Design the right-hand rail of a greenhouse robot. It carries one end of a 3.6 kg lamp and one end of the handle; a second rail on the left shares both loads. Volume is 100 a year.

The datum is the top centre of the rear post. The front post's centre is 310 mm ahead at the same height, give or take 1 mm from welding. The lamp's fixing point is 421 mm ahead, level with the posts. All three have M6 threads and take hand knobs with 16 mm studs, of which 10 mm should enter. The handle's cross bars are fixed with an M5 screw at a point 101 mm behind and 404 mm above the datum.

The robot weighs 16 kg and is lifted by the handle alone. It then swings until its centre of mass, 190 mm ahead of the datum and level with it, hangs below the hand.

One bar can do both jobs: it runs level over the posts to the lamp and bends up behind them into the handle, leaning back 5°. That needs no joint at the corner, where lifting bends it hard.

The bar is 25 × 6 mm, and its thickness leaves 10 mm of stud for the threads. When the robot hangs, the pull passes 154 mm from the rear post. Each rail carries 78.5 N, so the 18.4 mm of width left beside the hole sees 78.5 × 154/110 = 110 MPa. Aged 6061 yields at 240 MPa. A jerk of twice the weight makes it 220 MPa. The bend lies up to 197 mm from the pull but has its full width: with a tenth more for its curve, the jerk makes 1.1 × 2 × 78.5 × 197/150 = 227 MPa there. A bar 20 mm wide would save about 75 g, but has only 13.4 mm beside the hole: the jerk would take that to 300 MPa, 25% over yield, and the bar would stay bent.

The left rail carries as much, so its designer is asked to make it 25 mm wide too. The handle's cross bars are asked to be 275 × 25 mm, flush with both rails.

The inside radius is 18 mm and stretches the skin by 14%, so the bar is bent soft and then hardened. Holes are drilled last, where bending can't shift them. Two are 6.6 mm; the front post's is 7.5 mm and takes up the welded frame's scatter.

The model, in build123d:

```python
"""Rail. Flat bar that carries the lamp at one end and rises into the handle at the other. Origin: under its heel."""

import math
from build123d import *

WHEELBASE = 310
AXLE_Y = WHEELBASE / 2
M5_CLEAR = 5.5
M6_CLEAR = 6.6
RAIL_W = 25  # at 20, a jerk in lifting would leave it bent
RAIL_T = 6
RAIL_FRONT = 288
RAIL_HEEL = -221
RAIL_BEND_R = 3 * RAIL_T  # extruded bar, bent in the soft T4 temper and then aged to T6
UPRIGHT_L = 418.5
LEAN = 5
WIDE_HOLE = 7.5
LAMP_Y = 266


def tan(degrees):
    return math.tan(math.radians(degrees))


reach, lean = RAIL_FRONT - RAIL_HEEL, math.radians(LEAN)
tip = (-UPRIGHT_L * math.sin(lean), UPRIGHT_L * math.cos(lean))
knee = (RAIL_T * tan(45 - LEAN / 2), RAIL_T)
with BuildPart() as rail:
    with BuildSketch(Plane.YZ) as side:
        with BuildLine():
            Polyline((0, 0), (reach, 0), (reach, RAIL_T), knee, (tip[0] + RAIL_T * math.cos(lean), tip[1] + RAIL_T * math.sin(lean)), tip, close=True)
        make_face()
        fillet(side.vertices().sort_by_distance((0, 0))[0], RAIL_BEND_R + RAIL_T)
        fillet(side.vertices().sort_by_distance(knee)[0], RAIL_BEND_R)
    extrude(amount=RAIL_W / 2, both=True)
    with Locations(*[(0, y - RAIL_HEEL, RAIL_T) for y in (-AXLE_Y, LAMP_Y)]):
        Hole(M6_CLEAR / 2, RAIL_T)
    with Locations((0, AXLE_Y - RAIL_HEEL, RAIL_T)):  # takes up the scatter of the welded frame's length
        Hole(WIDE_HOLE / 2, RAIL_T)
    with Locations(Rot(90 + LEAN, 0, 0) * Pos(0, UPRIGHT_L - RAIL_W / 2, 0)):
        Hole(M5_CLEAR / 2, RAIL_T)

result = rail.part
```
